- Keeps workshop dust from getting in under the long sides of a rodless cylinder's slide.
- Datum: the barrel's flat, anodised top. The slide's underside is 2 mm above it.
- On each side, the slide offers a flat strip 2 mm wide and 166 mm long at its outer edge. Over the middle 88 mm, a step 0.5 mm deep bounds the strip on the inside.
- The slide can sink by 0.75 mm as its bearings wear, and must not be lifted or braked noticeably.
- Up to 2 m/s in both directions; grease, -10 to 60 °C.
- Two per cylinder, so 10,000 a year.

The gap changes from 2 mm to 1.25 mm over the bearings' life, so a solid strip would either leak or carry the slide. I use a thin blade that bends.

A back 2 mm wide and 0.5 mm thick is bonded to the slide's strip, with the step to set it straight. From its inner side a blade about 0.4 mm thick slants down and outward. Free, it reaches 2.3 mm down, so it presses on the barrel by 0.3 mm when new. With the slide 0.75 mm lower, it folds flat under the back: 0.43 + 0.5 = 0.93 mm in 1.25 mm of room. A blade of 0.6 mm under a back of 0.8 mm would make 1.4 mm, so the rubber would be squeezed by 0.15 mm. That is too much: with a modulus of about 5 MPa, and blade and back overlapping by 1.2 mm, each lip would push up with 5 × 0.15 / 1.4 × 1.2 × 166 = 107 N, so the pair would lift an unloaded slide and brake it. Thinning only the back, to 0.5 mm, isn't enough: the blade, drawn to the same tip, would be 0.66 mm thick and leave 0.09 mm, too little for the glue and an extrusion's tolerance of about 0.1 mm on each thickness. With the thinner blade, 0.32 mm is left for them. The drag that the folded blade still adds at the end of the bearings' life must be tested. Leaning outward, it pushes dust away from the slot.

Nitrile rubber stands the grease. The section is constant, so it is extruded and cut to the slide's 166 mm.

The model, in CadQuery:

```python
"""Sealing lip."""

import cadquery as cq

BARREL_H = 64
SLIDE_END = 83
SLIDE_Z = (66, 88)
LIP_W, LIP_BACK, LIP_T, LIP_PRESS = 2, 0.5, 0.4, 0.3  # back and folded blade fit under the slide on worn bearings


def lip_section():
    """Bonded under the slide's wall, its slanted blade springs on the barrel's top; the origin is its upper outer edge."""
    drop = SLIDE_Z[0] - BARREL_H + LIP_PRESS
    return (
        cq.Workplane("YZ")
        .polyline([(-LIP_W, 0), (-LIP_W, -LIP_BACK), (-LIP_T, -drop), (0, LIP_T / 2 - drop), (1.4 * LIP_T - LIP_W, -LIP_BACK), (0, -LIP_BACK), (0, 0)])
        .close()
    )


lip = lip_section().extrude(SLIDE_END, both=True)

result = lip
```
